People lean on the large touchscreen in a vending machine's door. One level rail below the screen and one above it must keep the door flat.
- Each fits between two upright tubes whose inner faces are 1,079.2 mm apart; these are 50.8 mm deep, front to back.
- The door's sheet skin lies against the front of rail and uprights.
- Load: 500 N backward at mid-span, taken by one rail alone.
- Bending under that load: 1 mm at most.
- 600 a year.

Stiffness decides here, not strength. A 25.4 x 50.8 mm tube with a 2 mm wall, set with its deep side front to back, bends 0.7 mm under 500 N at mid-span. Laid flat it would bend 2 mm and miss the limit. Stress is only 38 MPa, so plain S235 will do.

The 50.8 mm depth also matches the uprights, so the joints are flush both against the skin and behind. In height the rail takes just 25.4 mm, which leaves the door's face to the screen. It is sawn square to 1,079.2 mm, welded in and coated with the door. It has no holes, so either rail fits either place.

The model, in FreeCAD:

```python
"""Door rail, drawn standing on one end: its length runs along z, and x is front to back in the door."""

import FreeCAD as App
import Part
from FreeCAD import Vector

WIDTH = 1220
EDGE_R = 45  # radius of the door's two upright front edges; the upright tubes stand just inside them
TUBE_WALL = 2
TUBE_R = 3
DOOR_TUBE = (25.4, 50.8)
STILE_X = WIDTH / 2 - EDGE_R - DOOR_TUBE[0] / 2
DOOR_RAIL_L = 2 * STILE_X - DOOR_TUBE[0]


def pad(w, h, r, length):
    """A bar along z with rounded corners, centred on the z axis."""
    bar = Part.makeBox(w, h, length, Vector(-w / 2, -h / 2, 0))
    upright = [e for e in bar.Edges if e.BoundBox.ZLength > length / 2]
    return bar.makeFillet(r, upright)


def box_tube(w, h, length):
    outer = pad(w, h, TUBE_R, length)
    inner = pad(w - 2 * TUBE_WALL, h - 2 * TUBE_WALL, TUBE_R - TUBE_WALL, length)
    return outer.cut(inner)


rail = box_tube(*DOOR_TUBE[::-1], DOOR_RAIL_L)

result = rail
Part.show(result)
```
